A flooded motor inside a duct needs a right-handed propeller that gives about 20 N at 4,500 rpm and also works in reverse. The motor gives 0.15 N m, with peaks of 0.3. Datum: the rotor's lower end face, z up toward the motor's fixed end. The rotor is 27 mm across from z 0 to 21.5, and the propeller must go round it. A boss 8 mm across stands 4 mm below the face. Two M2 threads lie opposite each other at radius 8; they run right through the rotor's end wall, which is 4.15 mm thick, and the fixed winding begins 1.15 mm behind it. A fixed dome 30 mm across begins at z 23. The duct's bore is 59.6 mm at its narrowest. The propeller must come off downward with the motor in place. Sand, weed and salt water; 2,400 a year.

Thin blades that meet sand and weed need stiffness and toughness, so I mould them in glass-filled nylon.

The hub is a 30 mm cup round the rotor, in line with the fixed dome and 1.5 mm short of it. Its wall is only 0.9 to 1.3 mm, since the rotor carries it. Two M2 screws from below hold it. At 0.3 N m each sees 0.3 / (2 × 0.008) = 19 N sideways, which is little.

The tips run at 58 mm diameter, 0.8 mm or more clear of the duct. Three blades have a pitch near 55 mm: 27 degrees at radius 17, and about 17 degrees at the tip. Their section is the same on both faces, because the propeller also runs backward. They thin from about 2.1 mm at the hub to about 1.4 at the tip, with 0.8 mm edges. Seen along the axis no blade covers another, so the blades need no slides in a mould in two halves. The blades' roots slope from about z 3 to 14, and over that height both halves shape the hub. If it were widest at z 8.5, the middle of the blades, and tapered both ways from there, it would fall back by up to 0.09 mm beside the roots and lock both halves. So the hub's outside runs straight, 30 mm across, from z 3 to 14, and tapers only above and below that. The straight band has no draft, so the mould is polished there along its pull.

The part in build123d (millimetres):

```python
"""Right lift propeller. The rotor's lower end face, the brief's datum, lies at z = -18 here; z points up as in the brief."""

from functools import cache
from math import cos, radians, sin, tan
from build123d import *

def polar(r, angle, z=0):
    return Vector(r * cos(radians(angle)), r * sin(radians(angle)), z)


HUB_R = 15
BELL_FACE = -18
PROP_SCREW_R = 8
PROP_HUB = [(13.9, 3.5), (HUB_R - 0.2, 3.5), (HUB_R, -4), (HUB_R, -15), (HUB_R - 0.2, -21, 6), (5, -27, 9), (0, -27), (0, -25.2), (4.05, -24.5), (4.15, BELL_FACE), (13.62, BELL_FACE)]  # straight beside the blades' roots, so that both mould halves let go
TAIL_CONE = [(HUB_R - 0.4, -31), (12.4, -49, 13), (0, -49)]  # only for the drive propeller, another part
CONE_HOLLOW = [(0, -47), (10.6, -47, 11), (12.5, -31), (12.7, BELL_FACE), (0, BELL_FACE)]
PROP_SEAT = -20.2
BLADES, BLADE_Z, BLADE_EDGE = 3, -9.5, 0.8
LIFT_BLADE = [(10, 16, 38, 2.4), (17, 25, 27, 2), (24, 32, 20, 1.7), (31, 34, 16, 1.3)]  # (radius, chord, angle, thickness): 55 mm pitch
DRIVE_BLADE = [(10, 15, 36, 2.6), (20, 23, 20, 2.2), (30, 27, 13.5, 1.8), (40, 27, 10, 1.3)]  # 45 mm pitch: KQ 0.019, KT 0.22
LIFT_TIP_R, DRIVE_TIP_R = 29, 39.4
UP, DOWN = (Align.CENTER, Align.CENTER, Align.MIN), (Align.CENTER, Align.CENTER, Align.MAX)
CUT = Mode.SUBTRACT


def outline(points, plane=Plane.XY):
    """A face through corners (u, v), rounded corners (u, v, radius) and arcs (u, v, "via")."""
    spots, stops = [Vector(p[0], p[1]) for p in points], []
    for k, p in enumerate(points):
        before, here, after = spots[k - 1], spots[k], spots[(k + 1) % len(points)]
        if len(p) == 2:
            stops.append([here])
        elif p[2] == "via":
            stops.append([before, here, after])
        else:
            a, b = (before - here).normalized(), (after - here).normalized()
            half = radians(a.get_angle(b)) / 2
            stops.append([here + a * (p[2] / tan(half)), here + (a + b).normalized() * (p[2] / sin(half) - p[2]), here + b * (p[2] / tan(half))])
    edges = []
    for stop, following in zip(stops, stops[1:] + stops[:1]):
        if len(stop) == 3:
            edges.append(Edge.make_three_point_arc(*stop))
        if (following[0] - stop[-1]).length > 1e-6:
            edges.append(Edge.make_line(stop[-1], following[0]))
    face = Face(Wire(edges))
    return plane * (face if face.normal_at().Z > 0 else -face)


def section(points):
    """Half a section about the z axis, from (radius, z)."""
    return outline(points, Plane.XZ)


def round_body(points, at=Location()):
    return at * Solid.revolve(section(points), 360, Axis.Z)


def blade_plane(r, angle):
    return Plane(Pos(r, 0, BLADE_Z) * Rot(angle, 0, 0) * Plane.YZ.location)


def cone_hollow():
    """The room in a tail cone, less the two bosses round its screw wells."""
    with BuildPart() as hollow:
        add(round_body(CONE_HOLLOW, Rot(0, 0, 60)))
        with BuildSketch(Plane.XY.offset(BELL_FACE)):
            with PolarLocations(PROP_SCREW_R + 5, 2):
                SlotCenterToCenter(10, 7.4)
        extrude(amount=-30, taper=-0.8, mode=CUT)
    return hollow.part


@cache
def propeller(rear):
    """A right-handed propeller whose hub surrounds the rotor; with rear it is the drive propeller, another part."""
    rows, tip = (DRIVE_BLADE, DRIVE_TIP_R) if rear else (LIFT_BLADE, LIFT_TIP_R)
    e = BLADE_EDGE / 2
    with BuildPart() as blade:
        loft([outline([(-c / 2, -e), (0, -t / 2, "via"), (c / 2, -e), (c / 2, e), (0, t / 2, "via"), (-c / 2, e)], blade_plane(r, a)) for r, c, a, t in rows])
        add(round_body([(HUB_R - 0.6, -30), (tip, -30), (tip, 10), (HUB_R - 0.6, 10)], Rot(0, 0, 180)), mode=Mode.INTERSECT)
    with BuildPart() as prop:
        add(round_body([*PROP_HUB[:4], *TAIL_CONE, (0, BELL_FACE), PROP_HUB[-1]] if rear else PROP_HUB, Rot(0, 0, 60)))
        with PolarLocations(0, BLADES):
            add(blade.part)
        if rear:
            add(cone_hollow(), mode=CUT)
        else:
            with BuildSketch(Plane.XY.offset(BELL_FACE)):  # cored beside the screw bosses
                for a in (90, 270):
                    SlotArc(Edge.make_three_point_arc(polar(8.2, a - 42), polar(8.2, a), polar(8.2, a + 42)), 5.2)
            extrude(amount=-3.8, taper=2, mode=CUT)
        deep = 28 if rear else 7
        with Locations([polar(PROP_SCREW_R, a, PROP_SEAT) for a in (0, 180)]):  # wells for the key
            Cone(2.2 + 0.015 * deep, 2.2, deep, align=DOWN, mode=CUT)
            Cylinder(1.1, 3, align=UP, mode=CUT)
    return prop.part


result = propeller(False)
```
